- First gear on the motor of a small cat toy: 7,000 rpm under load, 0.9 mN m at stall, both directions.
- Datum: the motor's front face, in mm along its shaft.
- Shaft: 1 mm steel, end at 4.2, with a knurl 1.1 across. A bush 4 across stands 0.6 proud of the face.
- Driven wheel: nylon, 36 teeth, module 0.4, 20°, profile shift -0.4, thinned by 0.08 for backlash; centre distance 9.0. Its 2 mm face lies at 1.6 to 3.6 and floats 0.2 either way.
- The motor itself can creep forward by 0.35.
- A cover plate stands at 4.8.
- Reduction wanted in this stage: 4:1.
- Lightly greased, inside a closed case. 200,000 a year.

A 4:1 step from 36 teeth gives nine teeth. So few would be undercut, so the profile is shifted out by 0.4. That removes most of the undercut, matches the wheel's -0.4 and keeps the 9.0 mm centre distance. The tip diameter is 4.72 mm.

The tooth force is only 0.9/1.8 = 0.5 N at stall, so acetal is strong enough, and it runs well against nylon. Injection moulding forms teeth and bore in the same mould half, which keeps them concentric.

The width comes from the play: 2 mm of wheel, 0.4 mm of float and 0.35 mm of motor creep make 2.75 mm, so the pinion is 3 mm wide and always covers the wheel's face. The 0.98 mm bore grips the knurl and has a small lead-in. About 0.97 mm of acetal remains between bore and tooth root.

The part in CadQuery (millimetres):

```python
"""Pinion. Z = 0 is its end toward the motor, which is pressed on to 1 mm ahead of the motor's front face; Z points to the shaft's end."""

import math
import cadquery as cq

MODULE, SHIFT, BACKLASH = 0.4, 0.4, 0.08  # pinions are shifted out; wheels are shifted in, and give the backlash
PINION_TEETH = 9
PINION_W = 3
PINION_BORE = 0.98
LEAD_IN = 0.15


def gear_face(teeth, shift):
    """Involute spur teeth, 20 degrees, the first one on +X."""
    pressure, pitch_r = math.radians(20), MODULE * teeth / 2
    base_r, tip_r, root_r = pitch_r * math.cos(pressure), pitch_r + MODULE * (1 + shift), pitch_r - MODULE * (1.25 - shift)
    involute = lambda angle: math.tan(angle) - angle
    thickness = MODULE * (math.pi / 2 + 2 * shift * math.tan(pressure)) - (BACKLASH if shift < 0 else 0)
    half_angle = lambda r: math.degrees(thickness / (2 * pitch_r) + involute(pressure) - involute(math.acos(min(base_r / r, 1))))
    foot_r = root_r + 0.3 * MODULE  # below it the gap is one round
    radii = [foot_r + (tip_r - foot_r) * k / 5 for k in range(6)]
    polar = lambda r, angle: (r * math.cos(math.radians(angle)), r * math.sin(math.radians(angle)))
    face = cq.Workplane("XY").moveTo(*polar(foot_r, -half_angle(foot_r)))
    for tooth in range(teeth):
        at, step = 360 * tooth / teeth, 360 / teeth
        rising, falling = ([polar(r, at + side * half_angle(r)) for r in radii] for side in (-1, 1))
        face = (
            face.spline(rising[1:], includeCurrent=True)
            .threePointArc(polar(tip_r, at), falling[-1])
            .spline(falling[-2::-1], includeCurrent=True)
            .threePointArc(polar(root_r, at + step / 2), polar(foot_r, at + step - half_angle(foot_r)))
        )
    return face.close()


pinion = (
    gear_face(PINION_TEETH, SHIFT)
    .extrude(PINION_W)
    .faces(">Z")
    .workplane(origin=(0, 0, 0))
    .hole(PINION_BORE)
    .edges(cq.selectors.NearestToPointSelector((0, 0, 0)))
    .chamfer(LEAD_IN)
)

result = pinion
```
